A ceramic tube, 25.4 mm outside and up to 250 C, runs through a 2.45 GHz cavity. Dry air, 150 l/min at up to 2 bar, has to be held close against it along the cavity. This part does that, and microwaves must pass through it with little loss. A light detector at the side also looks through it for the glow.

Measured from one end shoulder, the other is at 176 mm. Each shoulder has a 29 mm opening, through which the air comes and goes, and lies at the bottom of a 31.4 mm bore. Each bore has a groove 34.2 mm across, 4 to 7 mm from its shoulder, with a 30.5 x 2 O-ring. Between the bores nothing comes closer to the axis than 16 mm. The part slides in from one end, before the bore there is fitted, and enters the ring at the far end. The other bore then goes on over it with its own ring. Yearly need: 150.

Low microwave loss, clear sight and heat together point to quartz glass.

The outside is 31 mm, 0.2 mm a side clear of the end bores, and squeezes the O-rings by (2 - 1.6) / 2 = 20%. It is ground all over, because drawn tube isn't round enough for that, and then polished clear, because ground quartz is matt and would scatter the glow on its way to the detector. With a 2 mm wall the inside is 27 mm, which leaves a 0.8 mm gap round the ceramic tube. A 2.5 mm wall would cut the gap to 0.3 mm. At 2 bar the wall carries 0.2 x 13.5 / 2 = 1.4 MPa, little for quartz.

It is 175 mm long, so it has 1 mm of end play and the shoulders never clamp it. Both ends taper by 0.5 mm over 1.5 mm, to enter the rings without cutting them. The tapers are ground and polished with the outside, not worked in the flame, which would draw in the bore and spoil the roundness near the rings. Even with all the play at one end, the taper stops 1.5 mm short of the groove.

The model, in OpenSCAD:

```openscad
// Cooling jacket.

$fn = 96;

CAVITY_L = 114;
CHOKE_T = 11;
END_PLAY = 1;
JACKET_D = 31;
JACKET_WALL = 2;
JACKET_SEAT = 9;
JACKET_L = CAVITY_L + 2 * (2 * CHOKE_T + JACKET_SEAT) - END_PLAY;
// on every tube end, for its seal
LEAD_IN = 0.5;
LEAD_IN_L = 1.5;

function tapered_side(r, length) = [
    [r - LEAD_IN, 0],
    [r, LEAD_IN_L],
    [r, length - LEAD_IN_L],
    [r - LEAD_IN, length]
];

module tube(outside, wall, length) {
    r = outside / 2;
    rotate_extrude()
        polygon(concat(
            [[r - wall, 0]],
            tapered_side(r, length),
            [[r - wall, length]]
        ));
}

tube(outside = JACKET_D, wall = JACKET_WALL, length = JACKET_L);
```
